The left rear arm of a folding drone is a channel open below, and this lid closes it over three 1.1 mm motor leads and two thin lamp wires, holding them still against vibration. Measured from the hinge axis at the arm's underside, x toward the motor, the opening is 11.4 mm wide and its edge slopes down outward at 3.5°, passing the datum's height at x 10; the hinge root is a round of 8 mm radius, with a cable way 3 mm high and 11.3 mm wide that is open below from x 4.4 into the channel, over a shim at the datum's height; a lamp cap is centred at x 118.5 and 4.5 mm to the left, its spigot of 12 mm radius rising from a shoulder of 13.4 mm radius that lies 6.3 mm below the datum; bosses for 1.7 mm screws end 2.5 mm above the edge at x 11.5, 55.8 and 99, and a foam pad at x 18 to 30 hangs from the roof to 2.3 mm above the edge before it is squeezed. Outdoor knocks are the only load, and 50,000 are made each year.

A long thin lid wants stiffness without filling the channel. I mould it in glass-filled nylon as a 1.2 mm plate, 11.2 mm wide, with a lip 0.9 mm thick along each edge that rises to 2.5 mm. The plate follows the 3.5° drop, so it lies level with the arm's edge.

Three 5.5 mm bosses rise to meet the arm's bosses. Their 3.5 mm counterbores sink the screw heads and leave 1 mm under each. Two cross ribs at x 21 and 27 reach 2.4 mm, 0.1 mm past the free foam's face, so any lead between them is pressed into the pad.

The ends are cut to 8.1 mm radius round the hinge and 12.25 mm round the cap's spigot, clear of both. The outer end passes over the cap's shoulder with 0.09 mm to spare. A tab 3 mm wide runs on from the first boss to x 5.6. The mould is fed at its end, so the gate's stub lies in the open cable way and touches nothing.

CAD program (FreeCAD, mm):

```python
"""Left rear strip."""

import math

import FreeCAD as App
import Part
from FreeCAD import Vector

THIN = 1.2  # the lid's plate, and the arm's walls
DRAFT = 1.0
SHELL_DRAFT = 0.7  # bosses, cross ribs and counterbores
RIB = 1.0

SCREW_CLEAR = 1.9
SCREW_SINK = 3.5  # counterbore for its head
SINK_BOSS = 5.5  # round a shell screw's counterbore
SEAT = 1.0  # under a sunk head

ARM_LENGTH = 118.5
POD_OFFSET = 4.5  # of the pod, sideways
DROOP = 3.5
SCREWS = (11.5, 55.8, 99)  # places of the strip's screws along it
BEAM_W = 13.8
BEAM_KNEE = 10
STRIP_BOSS = 2.5
GATE_TAB_X, GATE_TAB_W, GATE_TAB_Z = 5.6, 3, 0.2  # the strip is gated at the end of a tab, which lies free in the root's cable way
CLAMP_PAD_X = 24
ROOT_R = 8
POD_BORE = 12.1


def slope(degrees):
    return math.tan(math.radians(degrees))


def oblong(x0, x1, y0, y1, z):
    return Part.makePolygon([Vector(x0, y0, z), Vector(x1, y0, z), Vector(x1, y1, z), Vector(x0, y1, z), Vector(x0, y0, z)])


def rod(d, z0, z1, at=(0, 0)):
    return Part.makeCylinder(d / 2, z1 - z0, Vector(at[0], at[1], z0))


def peg(d, tip, root, at=(0, 0)):
    """A boss, or the pin that forms a hole: d across at its tip, drafted toward its root."""
    height = tip - root
    return Part.makeCone(d / 2 + height * slope(SHELL_DRAFT), d / 2, height, Vector(at[0], at[1], root))


def rib(a, b, tip, root, t=RIB):
    """A rib from a to b, t thick at its free edge and drafted toward its root."""
    way = Vector(b[0] - a[0], b[1] - a[1], 0)
    grow = (tip - root) * slope(SHELL_DRAFT)
    foot = oblong(-grow, way.Length + grow, -t / 2 - grow, t / 2 + grow, root)
    edge = oblong(0, way.Length, -t / 2, t / 2, tip)
    blade = Part.makeLoft([foot, edge], True, True)
    blade.Placement = App.Placement(Vector(a[0], a[1], 0), App.Rotation(Vector(1, 0, 0), way))
    return blade


def sunk_hole(at, seat, mouth, through):
    """Counterbore from its mouth to the head's seat, and the clearance hole on from there."""
    return [peg(SCREW_SINK, seat, mouth, at), rod(SCREW_CLEAR, seat, through, at)]


def underside(x):
    """Height of the beam's underside over that of the root."""
    return (BEAM_KNEE - x) * slope(DROOP)


def beam(x0, x1, half, z0, z1):
    """A length of the drooping beam, from z0 to z1 over its underside."""
    top = half - (z1 - z0) * slope(DRAFT)
    z = underside(x0)
    section = [(-half, z0), (half, z0), (top, z1), (-top, z1), (-half, z0)]
    face = Part.Face(Part.makePolygon([Vector(x0, y, z + h) for y, h in section]))
    return face.extrude(Vector(x1 - x0, 0, underside(x1) - z))


def strip_sinks():
    holes = []
    for x in SCREWS:
        z = underside(x)
        holes += sunk_hole((x, 0), z + STRIP_BOSS - SEAT, z - 1, z + STRIP_BOSS + 0.1)
    return holes


half = BEAM_W / 2 - THIN - 0.1
pod_z = round(underside(ARM_LENGTH - 6), 1)

strip = beam(5, ARM_LENGTH - 4, half, 0, THIN)
bosses = [peg(SINK_BOSS, underside(x) + STRIP_BOSS, underside(x) + 0.5, (x, 0)) for x in SCREWS]
# stiffening lips
lip = beam(SCREWS[0] + 5, SCREWS[-1] - 3, 0.45, 0.5, STRIP_BOSS)
lips = [lip.translated(Vector(0, way * (half - 0.6), 0)) for way in (1, -1)]
# saddles under the clamp pad
saddles = [
    rib((x, 0.6 - half), (x, half - 0.6), underside(x) + STRIP_BOSS - 0.1, underside(x) + 0.5)
    for x in (CLAMP_PAD_X - 3, CLAMP_PAD_X + 3)
]
strip = strip.multiFuse(bosses + lips + saddles).removeSplitter()

strip = strip.cut([
    rod(2 * ROOT_R + 0.2, -2, 5),
    rod(2 * POD_BORE + 0.3, pod_z - 2, pod_z + 5, (ARM_LENGTH, POD_OFFSET)),
])
tab = beam(GATE_TAB_X, SCREWS[0] - SCREW_SINK / 2, GATE_TAB_W / 2, GATE_TAB_Z, GATE_TAB_Z + THIN)
strip = strip.fuse(tab).removeSplitter()
strip = strip.cut(strip_sinks()).removeSplitter()

result = strip
Part.show(result)
```
